This part joins a mower's blade holder to the motor shaft, 300 a year. Heights are from the holder's underside.

- The holder is mild steel plate, 6 mm thick, with a 32.3 mm hole. The two become one piece.
- The shaft is 19.97 mm in diameter and ends at height 2. Its shoulder is at 53.5.
- Two loose spacers, each 10 mm long and 32 across, fill the stack below the shoulder. Users move them under the boss to raise the cut.
- A key, 6 x 6 x 45 with round ends, runs from height 6 to 51 and stands 2.5 mm out of the shaft.
- An M10 bolt with a 28 mm washer draws the stack up from below.

Torque reaches 5 N m at 3000 rpm, and the blade tips, 230 mm out, must run level. Wet grass gets everywhere.

The stack leaves 53.5 - 20 = 33.5 mm for the boss, and I use all of it as bore. On a 20 mm bore the shaft has 0.03 mm of play, so over the 31.5 mm that it fills the tips could tilt by only 0.03 / 31.5 × 230 = 0.2 mm before the bolt is tight.

S235 is chosen because it welds to the holder. The boss is turned with a 32 mm spigot, 6 mm long, that fills the holder's hole, and a 40 mm body whose step sits on the plate and squares it. The washer bears on the spigot's end and not on the shaft, which stops 2 mm short.

A keyway 6 mm wide is broached right through, 2.8 mm deep. Its corners leave 2.85 mm of wall in the spigot. The torque puts 500 N on the key, or 500 / (24.5 × 2.5) = 8 MPa, so soft steel is enough. Zinc plating after welding keeps off rust. Weld and zinc both narrow the bore, and 8 µm of zinc alone takes 0.016 of the 0.03 mm of play. The keyway is drawn no wider than the key and has no play to lose. So a 20 mm reamer and then the keyway's broach go through last, after plating, and grease keeps off rust there.

The model, in build123d:

```python
"""Cutter boss. Here z = 0 is the floor under the mower; the holder's underside, height 0 in the brief, lies at z = 64.5 (HOLDER_Z)."""

from build123d import *

CUT_Z = 60
LEAD_IN = 0.5
KEYS = {"gear": (6, 14, 3.5, 2.8), "hub": (5, 25, 3, 2.3), "cutter": (6, 45, 3.5, 2.8), "brake": (2, 8, 1.2, 1)}  # DIN 6885: width, length, depth in shaft and hub
CUTTER_SHAFT, BOSS_D, BOSS_SPIGOT, BOSS_TOP_Z = 20, 40, 32, 98
HOLDER_T = 6
BUSH_L = 4.5
HOLDER_Z = CUT_Z + BUSH_L


def turned(profile, mode=Mode.ADD):
    """A body of revolution about z, from its corners (r, z)."""
    with BuildSketch(Plane.XZ) as section:
        Polygon(*profile, align=None)
    revolve(section.sketch, Axis.Z, mode=mode)


def bore(centre, steps):
    """A stepped hole about an upright axis, from its corners (r, z)."""
    with BuildSketch(Plane((*centre, 0), (1, 0, 0), (0, -1, 0))) as section:
        Polygon((0, steps[0][1]), *steps, (0, steps[-1][1]), align=None)
    revolve(section.sketch, Axis((*centre, 0), (0, 0, 1)), mode=Mode.SUBTRACT)


def hub_keyway(key, d):
    """A broached keyway on +x, to DIN 6885."""
    width, _, _, depth = KEYS[key]
    Box(d / 2 + depth, width, 400, align=(Align.MIN, Align.CENTER, Align.CENTER), mode=Mode.SUBTRACT)


def solid_of(profile):
    turned([(0, profile[0][1]), *profile, (0, profile[-1][1])])


def boss_profile():
    c = LEAD_IN
    return [(BOSS_SPIGOT / 2 - c, HOLDER_Z), (BOSS_SPIGOT / 2, HOLDER_Z + c), (BOSS_SPIGOT / 2, HOLDER_Z + HOLDER_T), (BOSS_D / 2, HOLDER_Z + HOLDER_T),
            (BOSS_D / 2, BOSS_TOP_Z - 1), (BOSS_D / 2 - 1, BOSS_TOP_Z)]


def boss_bore():
    return [(CUTTER_SHAFT / 2, HOLDER_Z), (CUTTER_SHAFT / 2, BOSS_TOP_Z - LEAD_IN), (CUTTER_SHAFT / 2 + LEAD_IN, BOSS_TOP_Z)]


with BuildPart() as boss:
    solid_of(boss_profile())
    bore((0, 0), boss_bore())
    hub_keyway("cutter", CUTTER_SHAFT)

result = boss.part
```
